A mobile lifter with a long side-swinging arm is kept upright by weights on its base. This is the upper of two; 30 are needed a year. Positions are from the middle of the mast's front face.

1. Weigh at least 85 kg.
2. Fit a space from 600 mm ahead to 14 mm behind the face, 450 mm to each side and 28 mm high. The mast, 200 mm wide, stands in the rear of it.
3. Lie flat on a 25.4 mm plate. Four M10 screws from above reach through both into the base, at 115 and 425 mm ahead, 300 mm to each side.
4. A flat deck lies on top. Its four M10 screws come down at 75 mm ahead, 245 mm to each side, and at 445 mm ahead, 232 mm to each side, and reach 17 mm in.
5. It must be possible to lift it by crane.
6. The floor is a cleanroom's, wiped daily.

The room is wide and low, so the weight is a plate. S235 is dense and cheap; zinc plating keeps it from rusting. An outline of 0.482 m² at 25.4 mm gives 0.482 x 0.0254 x 7,850 = 96 kg.

At 30 a year it is plasma cut, then drilled and tapped in a jig. A casting would need a pattern and still have to be faced.

The notch at the rear leaves 8 mm on each side of the mast and 18 mm ahead of it. The front corners are cut back and rounded to 50 mm.

The four base screws are countersunk 0.5 mm below the surface, so that the deck lies flat on the plate and not on screw heads. The deck's four holes are threaded right through. Before the deck is on, the same threads take eyebolts for the crane, and no extra holes are needed.

CAD program (build123d, mm):

```python
"""Upper counterweight."""

import math
from build123d import *

G254 = 25.4
CLEAR = {3: 3.4, 4: 4.5, 5: 5.5, 6: 6.6, 8: 9, 10: 11}
UP = (0, 0, 1)
SIDES = (-1, 1)  # near, far
BALLAST_HALF = [(-575, 335, 50), (-470, 425, 50), (10, 425, 5), (10, 108, 5), (-18, 108, 5)]
BALLAST_T = G254
BALLAST_SUNK = 0.5
FOOT_X = (-425, -115)
BALLAST_BOLTS = [(x, s * 300) for s in SIDES for x in FOOT_X]  # countersunk, under the deck
DECK_SUNK, DECK_PROUD = [(-445, s * 232) for s in SIDES], [(-75, s * 245) for s in SIDES]


def rounded(corners):
    """A face with these corners; a third number rounds its corner."""
    ends = []
    for a, b, c in zip(corners[-1:] + corners[:-1], corners, corners[1:] + corners[:1]):
        at, r = Vector(*b[:2]), b[2] if len(b) > 2 else 0
        u, v = (Vector(*a[:2]) - at).normalized(), (Vector(*c[:2]) - at).normalized()
        half = math.acos(max(-1, min(1, u.dot(v)))) / 2
        ends.append((at + u * (r / math.tan(half)), at + (u + v).normalized() * (r / math.sin(half) - r), at + v * (r / math.tan(half))) if r else (at,))
    edges = []
    for this, following in zip(ends, ends[1:] + ends[:1]):
        if len(this) == 3:
            edges.append(Edge.make_three_point_arc(*this))
        if (following[0] - this[-1]).length > 1e-6:
            edges.append(Edge.make_line(this[-1], following[0]))
    face = Face(Wire(edges))
    return face if face.normal_at().Z > 0 else -face


def both_halves(half):
    """An outline that is symmetric about the first axis."""
    return half + [(x, -y, *r) for x, y, *r in half[::-1]]


def frames(points, way):
    """Places at these points, with z pointing that way."""
    return [Plane(tuple(p), z_dir=way).location for p in points]


def on_z(points, z):
    return [(x, y, z) for x, y in points]


def drill(points, face, d, depth):
    """Holes into the face that looks this way."""
    with Locations(*frames(points, face)):
        Cylinder(d / 2, depth, align=(Align.CENTER, Align.CENTER, Align.MAX), mode=Mode.SUBTRACT)


def countersink(points, face, m, depth, sunk=0):
    drill(points, face, CLEAR[m], depth)
    with Locations(*frames(points, face)):
        Cone(0, 1.12 * m + sunk, 1.12 * m + sunk, align=(Align.CENTER, Align.CENTER, Align.MAX), mode=Mode.SUBTRACT)


with BuildPart() as plate:
    extrude(rounded(both_halves(BALLAST_HALF)), BALLAST_T)
    countersink(on_z(BALLAST_BOLTS, BALLAST_T), UP, 10, BALLAST_T, BALLAST_SUNK)
    drill(on_z(DECK_SUNK + DECK_PROUD, BALLAST_T), UP, 10, BALLAST_T)

result = plate.part
```
